When the tail of an underwater vehicle is pushed on by hand, it must be on its guide before its O-rings grip, because after that the hand hardly turns it. This part, fixed in the lid that the tail meets, guides it.

- Lid: plastic, with room for a hole 12 mm deep at a radius of 61 mm
- Tail ring: at the same radius a 7 mm hole, 27 mm deep beyond its face, with a mouth countersunk to 10 mm
- The O-rings touch when lid and ring are still 23 mm apart; there are two, at a radius of 75 mm, and greased, each grips with about 150 N
- The hand may be 3.5° off
- In the end the tail should be true to about half a degree
- Leak water may reach it; two a year

At a radius of 61 mm, 3.5° is 3.7 mm. A point 2 mm across in a 10 mm mouth can be 4 mm off and still go in, so that sets the tip.

The dowel stands 26 mm out of the lid. Its point is therefore about 3 mm inside the ring before the O-rings touch, and the bottom of the hole stays 1 mm away when the joint is closed. A slim cone, 12 mm long, turns the tail gently as it comes on. Behind it the full 6 mm runs in the 7 mm hole with 0.5 mm all round, which is half a degree at that radius.

When the O-rings touch, the tail can still be about 2° off, and the cone turns it the rest of the way while they slide. The cone widens by 1 mm a side in 6, so about a fifth of their 300 N resists the turn: 60 N at their radius, or 74 N at the dowel. Acting 18 mm from the lid, that bends the 6 mm bar with 63 N/mm², well under the 190 at which such steel yields.

A further 12 mm is bonded into the lid, with a 0.5 mm chamfer to start it. The part is a length of bright stainless bar that only needs its ends turned, and it stands an occasional wetting.

The part in FreeCAD (millimetres):

```python
"""Lid dowel."""

import FreeCAD as App
import Part
from FreeCAD import Vector

LID_DOWEL_D = 6
LID_DOWEL_IN = 12
LID_DOWEL_OUT = 26
LID_DOWEL_POINT = (2, 12)
LEAD_IN = 0.5

tip, taper = LID_DOWEL_POINT
r = LID_DOWEL_D / 2

# Half section in the XZ plane, turned about the z axis
profile = Part.makePolygon([
    Vector(0, 0, -LID_DOWEL_IN),
    Vector(r - LEAD_IN, 0, -LID_DOWEL_IN),
    Vector(r, 0, -LID_DOWEL_IN + LEAD_IN),
    Vector(r, 0, LID_DOWEL_OUT - taper),
    Vector(tip / 2, 0, LID_DOWEL_OUT),
    Vector(0, 0, LID_DOWEL_OUT),
    Vector(0, 0, -LID_DOWEL_IN),
])
dowel = Part.Face(profile).revolve(Vector(0, 0, 0), Vector(0, 0, 1), 360)

result = dowel
Part.show(result)
```
